On the back of a robot pet's dungarees hangs a small steel ring for a name tag. This part ties the ring to the cloth.

- The ring is welded shut: 8 mm inside diameter, 1.5 mm wire. It lies almost flat on the bib and must be free to swing.
- A pocket is sewn on the bib behind it. Its front edge lies 9 mm behind the ring's centre, and two rows of stitching cross it 11 and 16 mm behind that centre.
- The fastening should be hidden by the pocket, which can arch over a thin layer but not over a lump.
- A child may pull the ring with 90 N in any direction, and the ring must stay on.
- Washable, with no sharp edges; 10,000 a year.

As the ring is closed, the part has to be threaded through it and then shut. A folded strip of woven fabric tape does that, with no metal clip to bend open.

The tape is 5 mm wide and 0.5 mm thick. Both tails share a straight pull, so 90 N acts on 2 × 2.5 mm², or 18 MPa. The fold has an inside radius of 1.15 mm round wire of 0.75 mm radius, which leaves the ring free to swing.

Behind the wire the upper tail slopes down at 45° and then lies flat on the lower one. The two are together before they reach the pocket's edge, so the pocket covers only 1 mm of tape. The tails end 15 mm behind the fold's centre, about 10 mm under the pocket. Both rows of stitching therefore cross them, and bar tacks there go through pocket, tails and bib. The strip is cut to length flat, then folded round the ring.

CAD program (FreeCAD, mm):

```python
"""Ring loop. The origin is the middle of the fold, 4.4 mm behind the ring's centre; x runs back under the pocket, z up from the bib."""

import math
import FreeCAD as App
import Part
from FreeCAD import Vector

def sin(angle): return math.sin(math.radians(angle))


def cos(angle): return math.cos(math.radians(angle))


LOOP_W, LOOP_T, LOOP_R, LOOP_L, LOOP_CLOSE = 5, 0.5, 1.15, 15, 45  # woven tape; both tails run under the pocket, through two bar tacks
LOOP_FLAP = (2 * (LOOP_R + LOOP_T / 2) * cos(LOOP_CLOSE) - LOOP_T - 0.05) / sin(LOOP_CLOSE)
LOOP_TAIL = LOOP_L - 2 * (LOOP_R + LOOP_T / 2) * sin(LOOP_CLOSE) - LOOP_FLAP * cos(LOOP_CLOSE)

middle, turn = LOOP_R + LOOP_T / 2, 180 + LOOP_CLOSE

# centres of the two bends
fold = Vector(0, -LOOP_W / 2, 0)
knee = fold + Vector(
    2 * middle * sin(LOOP_CLOSE) + LOOP_FLAP * cos(LOOP_CLOSE),
    0,
    2 * middle * cos(LOOP_CLOSE) - LOOP_FLAP * sin(LOOP_CLOSE),
)


def polar(centre, radius, angle):
    return centre + Vector(radius * cos(angle), 0, radius * sin(angle))


def tape_side(offset):
    """One face line of the tape, offset outwards from the middle of the fold: its edges and its two ends."""
    r_fold, r_knee = middle + offset, middle - offset
    start = Vector(LOOP_L, fold.y, -r_fold)
    a, b, c = [polar(fold, r_fold, -90 - t) for t in (0, turn / 2, turn)]
    d, e, f = [polar(knee, r_knee, 270 - t) for t in (LOOP_CLOSE, LOOP_CLOSE / 2, 0)]
    end = f + Vector(LOOP_TAIL, 0, 0)
    edges = [
        Part.makeLine(start, a),
        Part.Arc(a, b, c).toShape(),
        Part.makeLine(c, d),
        Part.Arc(d, e, f).toShape(),
        Part.makeLine(f, end),
    ]
    return edges, start, end


outer, outer_start, outer_end = tape_side(LOOP_T / 2)
inner, inner_start, inner_end = tape_side(-LOOP_T / 2)

# out along one side of the tape and back along the other
profile = Part.Face(Part.Wire(
    outer
    + [Part.makeLine(outer_end, inner_end)]
    + inner[::-1]
    + [Part.makeLine(inner_start, outer_start)]
))
loop = profile.extrude(Vector(0, LOOP_W, 0))

result = loop
Part.show(result)
```
